A folding propeller blade has to swing freely on its pivot although the pivot screw is done up tight. Please design what goes between screw and blade.

The M4 screw passes down through a top plate into a threaded hub and clamps with about 2 kN. Between plate and hub lie, from the bottom, a 0.5 mm slippery washer, the blade's plastic eye, 7.5 mm thick, and a second 0.5 mm washer. Eye and washers all have a 6.2 mm bore. Under the lower washer, an O-ring of 1.5 mm cord lies in a 1 mm deep groove in the hub and brakes the blade a little. In flight the blade pulls sideways with about 1,000 N. It swings a little at every start and folds by hand, outdoors and often wet. Eight go into each aircraft, so 800 a year.

The screw's clamping must pass round the blade, so a spacer tube carries it from plate to hub and is slightly longer than what turns on it. Eye and two washers make 8.5 mm. At 8.7 mm long, the sleeve leaves 0.2 mm of end play. The O-ring stands 0.5 mm proud of its groove, so it fills this play and stays squeezed by 0.3 mm.

The outside is 5.95 mm, a running fit in the 6.2 mm bores, and the 4.2 mm bore clears the screw. That leaves 14 mm2 of section, so 2 kN presses it with 143 MPa. The blade's 1,000 N bears on 5.95 x 7.5 mm, or 22 MPa on the plastic.

Stainless 303 stands the wet without a coating that the eye could wear through, and it turns freely. Each sleeve is turned from bar and tumbled, which takes the burrs off the ends that have to seat flat.

CAD program (build123d, mm):

```python
"""Blade sleeve."""

from build123d import *

SLEEVE_D = 6
SLEEVE_BORE = 4.2
BLADE_WASHER = (6.2, 14, 0.5)
ROOT_T = 7.5
ROOT_PLAY = 0.2
SLEEVE_L = ROOT_T + ROOT_PLAY + 2 * BLADE_WASHER[2]
BASE = (Align.CENTER, Align.CENTER, Align.MIN)
CUT = Mode.SUBTRACT


def posts(d, points, z0, z1, mode=Mode.ADD):
    with Locations([(x, y, z0) for x, y in points]):
        Cylinder(d / 2, z1 - z0, align=BASE, mode=mode)


with BuildPart() as sleeve:
    posts(SLEEVE_D - 0.05, [(0, 0)], 0, SLEEVE_L)
    posts(SLEEVE_BORE, [(0, 0)], 0, SLEEVE_L, CUT)

result = sleeve.part
```
